Close the free end of a linear slide and support its screw there. Heights count from the body's underside, widths from the screw line, depths outward from the body's end face.

- Body: 114 mm wide, with M4 threads at ±53.5, height 38, and ±47, height 5.5. Two 4 mm dowels stand 6 mm out at ±36, height 4.
- Screw: axis at height 40. Its bearing, 15 × 32 × 9 mm, starts 3 mm out and must be free to shift 1 mm inward as the screw changes length with warmth. The shaft ends 15 mm out.
- Two rubber stops with M4 × 10 studs, inside, at ±40, height 40. The carriage may push them with 1,200 N together.
- Sheet cover: rests at height 63.5, 74 mm wide, with screw holes 8 mm out at ±20.

Two per machine, 20 a year, indoors.

The bearing bore must sit true to the dowels, so I mill the block from 6061 and finish both to H7. It is 16 mm thick, just enough to cover the shaft's end, and it is anodised black with the fits masked.

The 32 mm seat is bored from outside, 14 mm deep, and leaves a 2 mm lip with a 27 mm hole. The bearing starts 3 mm out, so it has its 1 mm to slide.

One dowel gets a round hole and the other a 4 × 6 mm slot pointing at it. The first locates the block, the second only stops it turning, and their distance need not be exact.

A hit on the stops pulls the block off the body: they sit almost level with the upper two of its four M4 screws, which take the whole 1,200 N and a little more by leverage, about 640 N each. The studs get M4 threads 11.5 mm deep. The block is 114 mm wide below and slopes in to 74 mm under the cover, which screws into two M4 threads on top.

The model, in FreeCAD:

```python
"""Tail block."""

import FreeCAD as App
import Part
from FreeCAD import Vector

THREAD_PITCH = {3: 0.5, 4: 0.7, 5: 0.8, 6: 1, 8: 1.25}
CLEARANCE = {3: 3.4, 4: 4.5, 5: 5.5, 6: 6.6, 8: 9}
LEAD_IN = 0.5
DOWEL_D = 4
DOWEL_L = 12
PIN_LEAD_IN = 0.3
DOWEL_SLOT_L, DOWEL_DEEP = 6, DOWEL_L / 2 + 1  # one pin or a spigot locates a part; the pin that clocks it sits in a slot that points there
BODY_W = 114
BODY_WALL = 7
SHOULDER_Z = 11
SCREW_Z = 40
TAIL_T = 16
END_BLOCK_EDGE = 55
BEARING_D = 32
BEARING_LIP_D = 27
TAIL_LIP = 3
BUFFER_Y = 40
COVER_W = 74
COVER_T = 1.5
COVER_Z = 65
COVER_SCREW_X, COVER_SCREW_Y = 8, 20
END_BLOCK_H = COVER_Z - COVER_T
END_DOWEL_Y, END_DOWEL_Z = 36, 4
UP = Vector(0, 0, 1)
RIGHT = Vector(1, 0, 0)
LEFT = Vector(-1, 0, 0)
SIDES = (-1, 1)


def drilled(shape, p, out, d, depth, lead_in=0):
    """A hole from p on a face, with out pointing out of the face."""
    shape = shape.cut(Part.makeCylinder(d / 2, depth, p, -out))
    if lead_in:
        shape = shape.cut(Part.makeCone(d / 2 + lead_in, d / 2, lead_in, p, -out))
    return shape


def tapped(shape, p, out, d, depth):
    """Blind threads; the core is drilled three pitches deeper. A through thread is drawn by drilled()."""
    shape = drilled(shape, p, out, d, depth)
    return drilled(shape, p, out, d - THREAD_PITCH[d], depth + 3 * THREAD_PITCH[d])


def reamed_through(shape, p, out, thick, d=DOWEL_D):
    """H7 holes with a lead-in at each end."""
    shape = drilled(shape, p, out, d, thick, PIN_LEAD_IN)
    return shape.cut(Part.makeCone(d / 2 + PIN_LEAD_IN, d / 2, PIN_LEAD_IN, p - out * thick, out))


def dowel_slot(shape, p, depth=DOWEL_DEEP, d=DOWEL_D):
    """Along y from the inner face, H7 across, with a lead-in at the mouth."""
    r = d / 2
    flat = (DOWEL_SLOT_L - DOWEL_D) / 2
    a = p + Vector(0, -flat, -r)
    b = p + Vector(0, flat, -r)
    c = p + Vector(0, flat, r)
    e = p + Vector(0, -flat, r)
    profile = Part.Wire([
        Part.LineSegment(a, b).toShape(),
        Part.Arc(b, p + Vector(0, flat + r, 0), c).toShape(),
        Part.LineSegment(c, e).toShape(),
        Part.Arc(e, p + Vector(0, -flat - r, 0), a).toShape(),
    ])
    shape = shape.cut(Part.Face(profile).extrude(RIGHT * depth))
    mouth = [
        edge for edge in shape.Edges
        if abs(edge.CenterOfMass.x - p.x) < 1e-4
        and edge.CenterOfMass.distanceToPoint(p) < DOWEL_SLOT_L / 2
    ]
    return shape.makeChamfer(PIN_LEAD_IN, mouth)


END_SCREWS = [(s * y, z) for s in SIDES for y, z in (((BODY_W - BODY_WALL) / 2, 38), (47, SHOULDER_Z / 2))]
END_DOWELS = [(s * END_DOWEL_Y, END_DOWEL_Z) for s in SIDES]


def end_block(thick):
    """Its inner face lies on x = 0; the bearing goes in from outside."""
    half = [(BODY_W / 2, 0), (BODY_W / 2, END_BLOCK_EDGE), (COVER_W / 2, END_BLOCK_H)]
    points = [Vector(0, y, z) for y, z in half]
    points += [Vector(0, -y, z) for y, z in reversed(half)]
    block = Part.Face(Part.makePolygon(points + points[:1])).extrude(RIGHT * thick)

    block = dowel_slot(block, Vector(0, *END_DOWELS[1]))
    # the hole behind the slot runs from its floor to the outer face
    block = drilled(block, Vector(thick, *END_DOWELS[1]), RIGHT, DOWEL_D, thick - DOWEL_DEEP, PIN_LEAD_IN)
    block = reamed_through(block, Vector(thick, *END_DOWELS[0]), RIGHT, thick)

    block = drilled(block, Vector(thick, 0, SCREW_Z), RIGHT, BEARING_LIP_D, thick)
    for y, z in END_SCREWS:
        block = drilled(block, Vector(0, y, z), LEFT, CLEARANCE[4], thick)
    for s in SIDES:
        block = tapped(block, Vector(0, s * BUFFER_Y, SCREW_Z), LEFT, 4, 11.5)
        block = tapped(block, Vector(COVER_SCREW_X, s * COVER_SCREW_Y, END_BLOCK_H), UP, 4, 8)
    return block


part = end_block(TAIL_T)
part = drilled(part, Vector(TAIL_T, 0, SCREW_Z), RIGHT, BEARING_D, TAIL_T - TAIL_LIP + 1, LEAD_IN)  # H7; the bearing floats by 1 mm

result = part
Part.show(result)
```
